Frame of a small four-wheel welding carriage, 400 a year. Datum: centre of the deck's top; x across, y along, z up, mm.

- Bearings 28 × 8: y ±83.75, z −37.5, |x| 65.1 to 73.1. Their 44 mm caps seat at |x| 74.2, three M3 on a 35 circle.
- On deck: mast, M6 at x −26/−2, y 80/99; magnet block, M4 at x −30.5/−19.5, y −3; 18 mm rod at (−25, −20).
- Hung below, at z −11.5: M4 at (−52.5, 33.75/67.75) and (35, 96); M3 at (8/35, −57/26).
- End plates at y ±118.5: M4, x ±52.5, z −6; bent up from a floor at z −63.5.
- +x wall: M5 at y ±30, z −29; M5 chain shoe at y 0, sliding z −21 to −38.
- Deck passages: 10 mm at (−32, 110.3); 4 mm at (42.5/52.5, 24).
- Wheels start at |x| 77.5.
- Load 320 N; spatter, dust.

The bearings, deck and hung parts all share one cross-section, so I extrude a channel in 6063 and saw it to 237 mm. At 400 a year a plain die pays, and a casting die would not.

The walls are 9 mm thick to carry the 8 mm bearings. Each cap seat is faced 0.8 mm into the wall, so the distance between caps comes from the mill and not from the extrusion's scatter.

The deck is 4.5 mm, too thin for blind threads. Four ribs, 7 deep and all but one 9 wide, run under it on the lines of the hung parts and the end plates' screws. An M4 core hole 9.2 deep then leaves 2.3 mm of metal above it, and no dust gets in there. Mast and magnet block are screwed through from below. The rib at x 8 is only 7 wide, because the two M6 heads at x −2 reach x 3. At 9 wide its 1 mm root radius would start at x 2.5 and foul them by up to 0.13 mm; at 7 it starts at x 3.5 and clears them by 0.5 mm, with no spot-facing. The M3 threads in this rib keep 2 mm of metal on each side.

The two 4 mm holes in the deck, through which the control board below is trimmed, would let spatter and dust fall on the board if they stood open. Each is shut by a 4 mm push-in silicone plug, taken out only for trimming. The plug is tapered, so it holds both in the 4.5 mm deck and where the hole runs on through a rib.

The walls' lower ends are cut back 0.6 mm and chamfered, which clears the bends of the end plates. Yellow powder coat covers the outside.

The part in build123d (millimetres):

```python
"""Chassis. The brief's datum, the centre of the deck's top, lies here at z = DECK = 90.2."""

import math
from build123d import *

PITCH = {3: 0.5, 4: 0.7, 5: 0.8, 6: 1, 8: 1.25}  # metric coarse
CORE = {3: 2.5, 4: 3.3, 5: 4.2, 6: 5, 8: 6.8}  # tap drills
CLEAR = {3: 3.4, 4: 4.5, 5: 5.5, 6: 6.6, 8: 8.5}  # clearance drills
EDGE = 0.5  # lead-in and edge break
LEFT = (-1, 0, 0)
UP = (0, 0, 1)
DOWN = (0, 0, -1)
BASE = (Align.CENTER, Align.CENTER, Align.MIN)
PLATE = 19.2  # top of the work plate, on which the tyres run
LENGTH, WIDTH, DECK, PAN_LOW = 240, 150, PLATE + 71, PLATE + 6
SHEET = 1.5  # thickness of the end plates and their floor, and their inside bend radius
CHASSIS_L, CHASSIS_LOW = LENGTH - 2 * SHEET, PAN_LOW + SHEET
WALL, DECK_T = 9, 4.5
PAN_PLAY = 0.6
PAN_RELIEF = 2
INSIDE, CEILING = WIDTH / 2 - WALL, DECK - DECK_T
PORT_X, PORT_Z = 52.5, DECK - 6  # end plate screws
RIB_XS, RIB_WS, RIB_Z = (-PORT_X, 8, 35, PORT_X), (9, 7, 9, 9), CEILING - 7  # ribs take the blind threads; the slim one clears the heads of the mast's screws
PORT_DEPTH, RIB_DEPTH = 11, 7.8
TRIMMER_SPOTS, TRIMMER_HOLE = [(42.5, 24), (PORT_X, 24)], 4  # each shut by a tapered silicone plug
SHIELD_SPOTS = [(y, PLATE + 42) for y in (-30, 30)]  # y, z of the screws that hold a shield on the +x wall
TYRE_BORE, TYRE_CORD = 55, 6  # a 52 x 6 ring as it sits stretched in its groove; its cord is drawn unthinned
AXLE_Z = PLATE + TYRE_BORE / 2 + TYRE_CORD
BEARING_D = 28
CAP_D = 44
CAP_PCD = 35
CAP_SEAT_D = CAP_D + 1
CAP_SEAT_X = WIDTH / 2 - 0.8
CHAIN_PITCH = 6
CHAIN_LINKS = 74
SPROCKET_TEETH = 18
CHAIN_H = 5
SPROCKET_R = CHAIN_PITCH / 2 / math.sin(math.pi / SPROCKET_TEETH)
CHAIN_SLACK = 1  # of a new chain; the shoe takes it up in the upper run
AXLE_Y = ((CHAIN_LINKS - SPROCKET_TEETH) * CHAIN_PITCH - CHAIN_SLACK) / 4
CHAIN_SLOPE = math.acos(AXLE_Y / (AXLE_Y + CHAIN_SLACK / 2))
CHAIN_DIP = AXLE_Y * math.tan(CHAIN_SLOPE)
SHOE_H = 11
SHOE_R = 40
TENSIONER_TRAVEL = 17
TENSIONER_Z = AXLE_Z + SPROCKET_R - CHAIN_DIP + (SHOE_R + CHAIN_H / 2) / math.cos(CHAIN_SLOPE) - SHOE_R + SHOE_H / 2
TENSIONER_SLOT, TENSIONER_SLOT_Z = TENSIONER_TRAVEL + CLEAR[5], TENSIONER_Z - TENSIONER_TRAVEL / 2
MODULE = 1
GEAR_TEETH = 44
PINION_TEETH = 22
MOTOR_Y = AXLE_Y - MODULE * (GEAR_TEETH + PINION_TEETH) / 2
BRACKET_PITCH = 34
BOARD_SPOTS = [(x, y) for x in RIB_XS[1:3] for y in (-57, 26)]
MAGNET_X = -25
MAGNET_Y = -20
BLOCK_SCREWS = [(-5.5, 17), (5.5, 17)]
ROD_D = 18
COLUMN_X = -14
COLUMN_Y = 92
COLUMN = 50
COLUMN_WALL = 3
BORE = COLUMN / 2 - COLUMN_WALL
MAST_SCREWS = [(x, y) for x in (-12, 12) for y in (-12, 7)]
HARNESS_D = 5
DECK_HOLE = 10
CLIP_T = 1.2
CLIP_AXIS = HARNESS_D / 2 + CLIP_T
HARNESS_X = -18
HARNESS_Y = BORE - CLIP_AXIS
CLIP_SPOT = (RIB_XS[2], 96)
BUSH_TIP = 0.8


def place(at, along=UP, x_dir=None):
    """A place whose z points along the given way."""
    return Location(Plane(at, x_dir=x_dir, z_dir=along))


def rounded(corners, plane=Plane.XY):
    """A sketch whose corners (a, b, r) are rounded by r."""
    with BuildSketch(plane) as sketch:
        with BuildLine():
            Polyline(*[c[:2] for c in corners], close=True)
        make_face()
        for corner in corners:
            if len(corner) == 3:
                fillet(sketch.vertices().sort_by_distance(corner[:2])[0], corner[2])
    return sketch.sketch


def drilled(at, along, d, depth, lead=0):
    """A hole from a point on a face, with a chamfer of lead at its mouth."""
    with Locations(place(at, along)):
        Cylinder(d / 2, depth, align=BASE, mode=Mode.SUBTRACT)
        if lead:
            Cone(d / 2 + lead, d / 2, lead, align=BASE, mode=Mode.SUBTRACT)


def drill_depth(size, depth):
    """How deep the core of a blind thread is drilled."""
    return depth + 2 * PITCH[size]


def tapped(at, along, size, depth):
    """A blind thread, and the core hole under it."""
    drilled(at, along, size, depth)
    drilled(at, along, CORE[size], drill_depth(size, depth))


def ring_of(diameter, count, start=0):
    return [(diameter / 2 * math.cos(a), diameter / 2 * math.sin(a)) for a in (math.radians(start + 360 * k / count) for k in range(count))]


CHASSIS_SECTION = [(-WIDTH / 2, CHASSIS_LOW), (-INSIDE, CHASSIS_LOW), (-INSIDE, CEILING, 2),
                   *[c for x, w in zip(RIB_XS, RIB_WS) for c in ((x - w / 2, CEILING, 1), (x - w / 2, RIB_Z, 0.5), (x + w / 2, RIB_Z, 0.5), (x + w / 2, CEILING, 1))],
                   (INSIDE, CEILING, 2), (INSIDE, CHASSIS_LOW), (WIDTH / 2, CHASSIS_LOW), (WIDTH / 2, DECK, 1), (-WIDTH / 2, DECK, 1)]
END_RELIEF = [(CHASSIS_L / 2, RIB_Z), (CHASSIS_L / 2 - PAN_PLAY, CHASSIS_LOW + PAN_RELIEF), (CHASSIS_L / 2 - PAN_PLAY - PAN_RELIEF, CHASSIS_LOW)]  # y, z of the walls' ends
CAP_SPOTS = [(y + dy, AXLE_Z + dz) for y in (-AXLE_Y, AXLE_Y) for dz, dy in ring_of(CAP_PCD, 3)]
BRACKET_SPOTS = [(RIB_XS[0], MOTOR_Y + k * BRACKET_PITCH / 2) for k in (-1, 1)]
FOOT_SPOTS = [(COLUMN_X + x, COLUMN_Y + y) for x, y in MAST_SCREWS]
BLOCK_SPOTS = [(MAGNET_X + x, MAGNET_Y + y) for x, y in BLOCK_SCREWS]
HARNESS_SPOT = (COLUMN_X + HARNESS_X, COLUMN_Y + HARNESS_Y)

with BuildPart() as chassis:
    extrude(rounded(CHASSIS_SECTION, Plane.XZ), amount=CHASSIS_L / 2, both=True)
    for side in (-1, 1):
        extrude(rounded([(side * y, z) for y, z in (*END_RELIEF, (CHASSIS_L / 2, CHASSIS_LOW))], Plane.YZ), amount=WIDTH, both=True, mode=Mode.SUBTRACT)
        for y in (-AXLE_Y, AXLE_Y):
            drilled((side * CAP_SEAT_X, y, AXLE_Z), (side, 0, 0), CAP_SEAT_D, WALL)
            drilled((side * CAP_SEAT_X, y, AXLE_Z), (-side, 0, 0), BEARING_D, WALL, EDGE)
        for y, z in CAP_SPOTS:
            drilled((side * WIDTH / 2, y, z), (-side, 0, 0), 3, WALL)
        for x in (-PORT_X, PORT_X):
            tapped((x, side * CHASSIS_L / 2, PORT_Z), (0, -side, 0), 4, PORT_DEPTH)
    for y, z in SHIELD_SPOTS:
        drilled((WIDTH / 2, y, z), LEFT, 5, WALL)
    with BuildSketch(Plane.YZ.offset(INSIDE)):
        with Locations((0, TENSIONER_SLOT_Z)):
            SlotOverall(TENSIONER_SLOT, CLEAR[5], rotation=90)
    extrude(amount=WALL, mode=Mode.SUBTRACT)
    for spots, d in ((FOOT_SPOTS, CLEAR[6]), (BLOCK_SPOTS, CLEAR[4]), (TRIMMER_SPOTS, TRIMMER_HOLE)):
        for x, y in spots:
            drilled((x, y, DECK), DOWN, d, DECK - RIB_Z)
    drilled((*HARNESS_SPOT, DECK), DOWN, DECK_HOLE, DECK_T, BUSH_TIP)
    drilled((MAGNET_X, MAGNET_Y, DECK), DOWN, ROD_D, DECK_T, EDGE)
    for spots, size in (([*BRACKET_SPOTS, CLIP_SPOT], 4), (BOARD_SPOTS, 3)):
        for x, y in spots:
            tapped((x, y, RIB_Z), UP, size, RIB_DEPTH)

result = chassis.part
```
